- A lift-off panel closes an opening in a laser hood's 2 mm side wall, with a 5 mm seam all round. Stray light and fume must not pass the seam above the panel, at its rear edge, or under its rear corner.
- Positions: y to the rear from the machine's middle, z from the floor.
- Panel: y -660 to 624; top edge z 1,857, lower edge z 1,400. Its top and bottom flanges turn 20 mm inward and end at y 589.
- The front edge has its own backing, as far as y -630.
- A pilot pin of 6 mm on the panel enters at y 609, z 1,800. Another pin, at the front, stands in a round hole and already fixes the panel's height and its place along y.
- A latch at y 567, z 1,566 swings a cam out to y 612; it grips 4 mm, panel included.
- An interlock magnet and its lug fill y 458 to 502 at the lower edge; its screws lie at y 469 and 491.
- 200 a year.

A strip welded behind the wall can close the rear seam, narrow the two others and give the latch something to hold. It is one flat piece of 2 mm DC01, laser-cut. With the 2 mm panel it makes up the cam's grip of 4 mm.

- The upper strip is 35 mm high and starts at z 1,858, 1 mm above the panel's inward flange. It starts at y -629, 1 mm from the front backing.
- The rear strip runs from y 594 to 654. It laps 30 mm behind the panel and 25 mm behind the wall, and the cam catches 18 mm of it.
- A toe covers 4 of the 5 mm of the seam under the rear corner. It stops at y 500, so the magnet's screws pass in front of it.
- The pin enters a level slot, 6.5 x 10 mm. It holds the panel's height here but leaves its length free, since the front pin already locates it.

By itself, the strip does not keep light and fume in. A straight slit of 1 mm stays open above the panel, from y -629 to 594, and another under its rear corner, from y 500 to 594. The flanges need this room to pass, so two cover strips are cut along with this part: 2 mm DC01, 30 mm high, for welding flat on the panel's outer face, one along the whole top edge and one along the lower edge from y 500 to 624. Each laps 15 mm of the panel, spans the 5 mm seam and laps 10 mm of the wall. They lie on the wall's outer face when the panel is latched, and lift off with it. The program draws them in that place. The panel's designer is asked to have both welded on; without them the laser must not be switched on.

CAD program (OpenSCAD, mm):

```openscad
// Panel jamb, with the two cover strips that are welded to the panel.

$fn = 96;

SHEET = 2;
OUTLET_TOP = 1400;
HOOD_X = [-595, 740];
SIDE_IN = HOOD_X[1] - SHEET;
SIDE_PANEL_Y = [-660, 624];
SIDE_PANEL_TOP = 1857;
SEAM = 5;
JAMB = 30;
PANEL_MAGNET_Y = 480;
PANEL_PIN = [SIDE_PANEL_Y[1] - JAMB / 2, 1800];  // (y, z)
PIN_HOLE = 6.5;
PIN_SLOT = 10;  // one pin stands in a hole, the other in a slot

front = SIDE_PANEL_Y[0] + JAMB + 1;
rear = SIDE_PANEL_Y[1];
lap = JAMB + SEAM;
sill = OUTLET_TOP - 1;
lintel = SIDE_PANEL_TOP + 1;
toe = PANEL_MAGNET_Y + 20;  // the magnet's screws pass before its toe

inner_r = 2;
outer_r = 3;
cover_h = 30;
cover_lap = 15;  // on the panel; the rest spans the seam and laps the wall
eps = 1;
past = 10;  // the opening runs out past the front edge

// The sheet's outer edge in (y, z), rounded at the rear.
module blank() {
    hull() {
        translate([front, sill - lap])
            square([1, lintel - sill + 2 * lap]);
        for (z = [sill - lap + outer_r, lintel + lap - outer_r])
            translate([rear + JAMB - outer_r, z])
                circle(outer_r);
    }
}

// The doorway, open to the front, and the gap below it up to the toe.
module opening() {
    offset(r = inner_r) offset(delta = -inner_r)
        translate([front - past, sill])
            square([rear - JAMB - front + past, lintel - sill]);
    translate([front - eps, sill - lap - eps])
        square([toe - front + eps, lap + inner_r + 2 * eps]);
}

module key_outline(width, length) {
    hull()
        for (side = [-1, 1])
            translate([side * (length - width) / 2, 0])
                circle(d = width);
}

module jamb() {
    translate([SIDE_IN - SHEET, 0, 0])
        rotate([90, 0, 90])
            linear_extrude(SHEET)
                difference() {
                    blank();
                    opening();
                    translate(PANEL_PIN)
                        key_outline(PIN_HOLE, PIN_SLOT);
                }
}

// A cover strip, from its start to the panel's rear edge.
module cover(start, low) {
    translate([start, low])
        offset(r = outer_r) offset(delta = -outer_r)
            square([rear - start, cover_h]);
}

// On the panel's outer face, over the seams above it and under its rear corner.
module covers() {
    translate([HOOD_X[1], 0, 0])
        rotate([90, 0, 90])
            linear_extrude(SHEET) {
                cover(SIDE_PANEL_Y[0], SIDE_PANEL_TOP - cover_lap);
                cover(toe, OUTLET_TOP + cover_lap - cover_h);
            }
}

covers();
jamb();
```
